- Top plate of the pedestal under a workpiece turning unit. Datum: middle of the pedestal's front face; X sideways, Y to the rear.
- Below: a box, 700 (X) by 560 (Y) outside, with 12 mm walls. Four ribs stand 48 mm out of its front, at X ±62.5 and ±187.5.
- Above: the turning unit's foot, 790 by 680, centred on the box. Eight M16 bolts come down through it at X ±125 and ±250, on Y −32 and 592, and reach 22 mm below its underside.
- The unit must stand flat, as it is aligned with a tailstock up to 6.8 m away.
- Load: 20 kN down, and up to 6,000 N m of twist about Y.
- Volume: 24 a year.

The bolts lie outside the box so that a spanner reaches them. The plate therefore has lips, 60 mm wide front and rear, with the bolts 28 mm from the edge. At the front they fall between or beside the ribs. I match the foot's outline, 790 by 680, so no ledge collects spatter.

Twist loads the outer bolts most: 6,000,000 × 250 / 312,500 = 4.8 kN each, little for an M16. So thickness follows the thread. The bolts reach 22 mm, and 23 mm of S355 takes all of it without nuts.

It is plasma cut from 25 mm plate. Because welding warps it, 2 mm is faced off and the holes are drilled only after welding and stress relief. An opening of 560 by 380 saves 38 kg where the box carries nothing. The rims are broken by 0.5 mm.

The model, in build123d:

```python
"""Pedestal head."""

from build123d import *

def row(pitch, n, middle=0):
    return [middle + (k - (n - 1) / 2) * pitch for k in range(n)]


FACING = 2
EDGE_BREAK = 0.5  # on the long cut edges that a hand meets
STOCK_W = 760
STOCK_D = 560
STOCK_FLANGE_T = 25
FACED_FLANGE_T = STOCK_FLANGE_T - FACING
STOCK_LIP = 60
STOCK_BOLT_X = [x for x in row(125, 5) if x]
STOCK_BOLTS = [(x, y) for x in STOCK_BOLT_X for y in (-32, STOCK_D + 32)]


def plate(outline, t, z=0, r=0, on=Plane.XY, mode=Mode.ADD):
    with BuildSketch(on.offset(z)) as shape:
        with BuildLine():
            Polyline(*outline, close=True)
        make_face()
        if r:
            fillet(shape.vertices(), r)
    extrude(shape.sketch, amount=t, dir=on.z_dir, mode=mode)


def slab(w, h, t, x=0, y=0, **more):
    plate([(x - w / 2, y - h / 2), (x + w / 2, y - h / 2), (x + w / 2, y + h / 2), (x - w / 2, y + h / 2)], t, **more)


def window(w, h, t, x=0, y=0, r=25):
    slab(w, h, t, x, y, r=r, mode=Mode.SUBTRACT)


def rounds(d, spots, z0, z1, on=Plane.XY, mode=Mode.ADD):
    with Locations(*[on.location * Pos(x, y, (z0 + z1) / 2) for x, y in spots]):
        Cylinder(d / 2, abs(z1 - z0), mode=mode)


def holes(d, spots, z0, z1, on=Plane.XY):
    rounds(d, spots, z0, z1, on, Mode.SUBTRACT)


def break_rim(p, *sides):
    """Breaks a plate's outline on the faces that look these ways."""
    chamfer([edge for way in sides for edge in p.faces().sort_by(Axis((0, 0, 0), way))[-1].outer_wire().edges()], EDGE_BREAK)


Z = Vector(0, 0, 1)


def stock_flange(width, t, *patterns):
    with BuildPart() as p:
        slab(width, STOCK_D + 2 * STOCK_LIP, t, y=STOCK_D / 2, r=15)
        window(560, 380, t, y=STOCK_D / 2, r=50)
        for d, spots in patterns:
            holes(d, spots, 0, t)
        break_rim(p, Z, -Z)
    return p.part


result = stock_flange(STOCK_W + 30, FACED_FLANGE_T, (16, STOCK_BOLTS))
```
